What I need is the end face of a furnace cover. It closes a perforated steel band and hides live heater terminals. A ceramic work tube, 86 mm across, passes through it and lies 1.5 mm below centre. With the tube in, a 12 mm test finger must not enter beside it.

Take the cap's inner face as datum. The band is 415.6 mm outside and ends 13.8 mm behind that face; its air holes begin 27.5 mm behind. The band locates the whole cover, with 0.7 mm of play all round. Two M6 studs come through the cap on opposite sides, 193 mm from the axis, and earth it there.

A ceramic ring of about 0.7 kg, 204 mm outside and 100 mm in the bore, hangs on the inner face. I expect some 90 °C on the outside, indoors. The cover is taken off by hand for service. Plan for 120 caps a year.

At 120 a year a press tool for a 418 mm dish would not pay, so the cap is spun from 1.21 mm DC01 steel. The inside corner is 3 mm, which spinning forms easily.

The rim fits over the band and is 28 mm deep outside. It laps the band by 13 mm, enough for spot welds, and stops 0.7 mm short of the first air holes.

The central hole is 100 mm, like the ceramic ring's bore. Round the seated tube it leaves 5.5 mm below and 8.5 mm above, too little for a 12 mm finger.

The two stud holes are 8 mm. That gives an M6 stud 1 mm of play all round, more than the band's 0.7 mm, so the studs do not fight the band for position. No other holes pierce the face, as the ring hangs on studs welded inside.

Cap and band are powder-coated together, with the stud seats left bare for earthing.

At 90 °C the coated face burns skin at a touch, and a plain cap would give no warning. So a hot-surface sign, the triangle W017 of ISO 7010, 50 mm high and good to 120 °C, is stuck on the flat face after coating. It sits midway between the central hole and one stud hole, some 40 mm clear of both. The cover must still cool before it is taken off by hand.

The model, in CadQuery:

```python
"""Cover cap. Its outer face is z = 0; the inner face, the brief's datum, is z = CAP_T, and the band lies toward +z."""

import cadquery as cq

SPIN_R = 3  # inside corner of the spun pieces
CAP_T = 1.21
CAP_R = 209
CAP_RIM = 28
CAP_HOLE = 100
CAP_PILLAR_HOLE = 8  # the studs have more play than the band
PILLAR_R = 193


def dish(r, depth, t, hole):
    """A spun disc on z = 0 with its rim rising."""
    return (
        cq.Workplane("XY")
        .circle(r)
        .extrude(depth)
        .faces("<Z")
        .edges()
        .fillet(SPIN_R + t)
        .faces(">Z")
        .shell(-t)
        .faces("<Z")
        .workplane(origin=(0, 0, 0))
        .hole(hole)
    )


# After coating, the hot-surface sign is stuck on the outer face, midway between the central hole and a stud hole
result = (
    dish(CAP_R, CAP_RIM, CAP_T, CAP_HOLE)
    .faces("<Z")
    .workplane(origin=(0, 0, 0))
    .polarArray(PILLAR_R, 0, 360, 2)
    .hole(CAP_PILLAR_HOLE)
)
```
